Cover the belt on the left side of a welding robot's forearm against spatter, dust and knocks.

Datum is the wrist's bend axis, x forward, z up, heights from the forearm's flat side face. That face has a nose of 48 mm radius about the datum, rear corners of 13 mm about (−330, 25) and (−330, 83), a top arc of 396 mm about (−215, −300), and a hollow lower edge of 349 mm about (−235, −340). M4 threads, 10 mm deep, stand at (−334, 22), (−334, 86), (−235, 18), (−150, 82), (−58, −22) and (−45, 54). A seal on spacers takes 1 mm. The pulleys at the datum and at (−280, 54) reach 22.5 mm high. Nothing may stand higher than 40 mm, screws included. We need 300 a year, and dies are out of the question.

Spatter rules out plastic, and a curved shell at 300 a year without a die points to sand casting. A356 keeps it light at the end of the arm.

The shell is 27 mm high with 4 mm walls. On the 1 mm seal its inside stands 24 mm above the face and clears the pulleys by 1.5 mm. The outline follows the side face just inside its edge, with draft on the walls and a 6 mm radius round the top, so that it slides past clamps.

Each of the six screws has a boss inside. The head sits in an 8 mm counterbore, 11 mm deep, and stays below the surface. With 16 mm of metal and the 1 mm seal under the head, an M4 × 25 screw reaches 8 mm into its thread.

All six bosses are trimmed flush with the shell's outside. Left round, they would come out through the rounded edge, by 1.4 mm at the two rear corners and by 0.6 to 0.9 mm at the other four. They would catch on clamps, and the rear two would lock the pattern in the sand by 0.4 mm. The trim leaves 2.4 mm of metal beside the rear screws' heads.

Only the rim and the holes are milled. Their outer edges are chamfered, and the cover is painted. Toward the outside the counterbores run out into the round, up to 1.2 mm below the top, where a 0.7 mm chamfer would miss the edge. Theirs is 2 mm, so it reaches 0.8 mm below even the lowest edge.

The part in CadQuery (millimetres):

```python
"""Far forearm cover, on the left side. The rim lies on z = 0, 1 mm off the side face, and z points away from the forearm.
The bend axis stands at x = 620, y = 0; x points forward and y down."""

import math
import cadquery as cq

WRIST_X = 620  # from the origin forward to the bend axis
DRAFT = 1.5
EDGE_BREAK = 0.4  # at 45 degrees, on milled edges that a hand meets
CLEAR = {3: 3.4, 4: 4.5, 5: 5.5, 6: 6.6, 8: 9, 10: 11, 12: 13.5, 14: 15.5, 16: 18}


def polar(radius, angle, centre=(0, 0)):
    return centre[0] + radius * math.cos(math.radians(angle)), centre[1] + radius * math.sin(math.radians(angle))


def flipped(points):
    """The same points or corners, seen from the other side."""
    return [(p[0], -p[1], *p[2:]) for p in reversed(points)]


def arcs_of(corners, inset=0):
    """Start, middle and end of each corner's arc. Corners are (x, y, radius) of their centres, anticlockwise; a hollow one has a negative radius."""
    normals = [math.degrees(math.atan2(b[1] - a[1], b[0] - a[0]) - math.acos((a[2] - b[2]) / math.dist(a[:2], b[:2])))
               for a, b in zip(corners, [*corners[1:], corners[0]])]
    arcs = []
    for k, (x, y, radius) in enumerate(corners):
        start = normals[k - 1]
        sweep = (normals[k] - start) % 360 - (360 if radius < 0 else 0)
        arcs.append([polar(radius - inset, start + share * sweep, (x, y)) for share in (0, 0.5, 1)])
    return arcs


def drawn_in(high):
    """What the draft takes off a wall at that height above its parting."""
    return high * math.tan(math.radians(DRAFT))


def outline(corners, inset=0, z=0):
    """A wire of arcs joined by their tangents."""
    arcs = arcs_of(corners, inset)
    sketch = cq.Workplane("XY", origin=(0, 0, z)).moveTo(*arcs[-1][2])
    for start, middle, end in arcs:
        sketch = sketch.lineTo(*start).threePointArc(middle, end)
    return sketch.close()


def drafted(corners, z, high, edge, inset=0):
    """An outline drawn up from z with draft, its top edge rounded."""
    return outline(corners, inset, z).extrude(high, taper=DRAFT).faces(">Z").edges().fillet(edge)


FOREARM_COVER = [(290, 25, 12), (385, -340, -350), (WRIST_X, 0, 47), (405, -300, 395), (290, 83, 12)]
FOREARM_COVER_SCREWS = [(286, 22), (286, 86), (385, 18), (470, 82), (562, -22), (575, 54)]
COVER_WALL, COVER_STOCK, COVER_GRIP = 4, 2, 16
FOREARM_COVER_HIGH = 27

corners = flipped(FOREARM_COVER)
screws = flipped(FOREARM_COVER_SCREWS)

# bosses, spared from the room so that they end flush with the shell
boss = cq.Solid.makeCone(6, 7, FOREARM_COVER_HIGH + COVER_STOCK - 3)
bosses = (
    cq.Workplane("XY", origin=(0, 0, -COVER_STOCK))
    .pushPoints(screws)
    .eachpoint(lambda loc: boss.moved(loc), useLocalCoordinates=True)
)
room = drafted(corners, -COVER_STOCK, FOREARM_COVER_HIGH + COVER_STOCK - COVER_WALL, 3, COVER_WALL).cut(bosses)

# the shell, from the milled rim up
cover = (
    drafted(corners, 0, FOREARM_COVER_HIGH, 6, drawn_in(COVER_STOCK))
    .faces("<Z").edges().chamfer(EDGE_BREAK)
    .cut(room)
)

# screws; the seats' edges dip up to 1.2 into the round
result = (
    cover.copyWorkplane(cq.Workplane("XY", origin=(0, 0, FOREARM_COVER_HIGH)))
    .pushPoints(screws)
    .cskHole(8, 8 + 2 * 2, 90, FOREARM_COVER_HIGH - COVER_GRIP)
    .pushPoints(screws)
    .hole(CLEAR[4])
)
```
